Between shoulder and elbow of a desktop robot arm runs this link, which should weigh no more than 10 g. The datum is the shoulder axis at the horn's face. The horn has four arms at 45° to the link, each with a hole 15 mm out for a 1.7 mm screw, and its central screw, with a 5 mm head, must be reachable from outside. The elbow's micro servo has its output axis 140 mm along and 3 mm forward, pointing outwards. Its case is 11.8 mm along the link and 22.4 mm across it, from 5.9 mm ahead of that axis backwards. Flanges, 32.2 mm over their ends, face the link's outer side, and the lead leaves the case's front end near its inner bottom. The link carries 0.12 N m at the shoulder and 0.052 N m at the elbow. Indoors, one a year.

At 0.75 kg/m², 5 mm foam board gives a link of about 6 g; 3 mm acrylic of the same outline would weigh about 30. I cut it with a sharp knife along a steel rule, 180 x 48 mm, and drill the round holes; a laser would melt the polystyrene core and could set it alight.

The elbow servo goes through a window of 12.4 x 23.6 mm, 0.6 mm wider and 1.2 mm longer than its case, until the flanges rest on the outer face. A 5 x 4 mm notch at the front end lets the lead bend down while the case goes in, and the flange covers it afterwards.

The 48 mm width leaves about 10 mm of board on each side of the window and notch. The elbow's 52 N mm then puts some 1.4 N into each strip, or 0.03 MPa.

Four 1.8 mm holes locate the horn, and a 6 mm hole lets the screwdriver in.

The part in OpenSCAD (millimetres):

```openscad
// Upper arm.

$fn = 96;

BOARD_T = 5;
STRIP_W = 48;  // platform and both arms come from one strip
DRIVER_HOLE_D = 6;  // lets the shoulder's horn screw through
LINK_HOLE_D = 1.8;
// axis to axis, and the ends beyond them
UPPER_ARM = 140;
UPPER_HEEL = 22;
UPPER_HEAD = 18;
ELBOW_AHEAD = 3;  // of the upper arm's middle
WINDOW_W = 12.4;  // cut 0.3 small, it still takes any SG90 case, up to 11.8 x 23.2
WINDOW_L = 23.6;
NOTCH_W = 5;  // at the window's end, under the flange: the lead bends down through it while the case goes in
NOTCH_L = 4;
STAR_REACH = 17;
HORN_HOLE_END = 2;
MICRO_L = 22.4;
MICRO_W = 11.8;
MICRO_NOSE = MICRO_W / 2;
MICRO_MID = MICRO_L / 2 - MICRO_NOSE;

STAR_ARMS = [45, 135, 225, 315];

// On each of these arms of a horn, the outermost hole.
module horn_holes(reach, angles) {
    for (angle = angles)
        rotate(angle)
            translate([reach - HORN_HOLE_END, 0])
                circle(d = LINK_HOLE_D);
}

module strip(back, front) {
    difference() {
        translate([-back, -STRIP_W / 2])
            square([back + front, STRIP_W]);
        circle(d = DRIVER_HOLE_D);
    }
}

module upper_arm_outline() {
    difference() {
        strip(UPPER_HEEL, UPPER_ARM + UPPER_HEAD);
        translate([UPPER_ARM, ELBOW_AHEAD - MICRO_MID]) {  // window for an SG90 case
            square([WINDOW_W, WINDOW_L], center = true);
            translate([-NOTCH_W / 2, 0])
                square([NOTCH_W, WINDOW_L / 2 + NOTCH_L]);
        }
    }
}

linear_extrude(BOARD_T)
    difference() {
        upper_arm_outline();
        horn_holes(STAR_REACH, STAR_ARMS);
    }
```
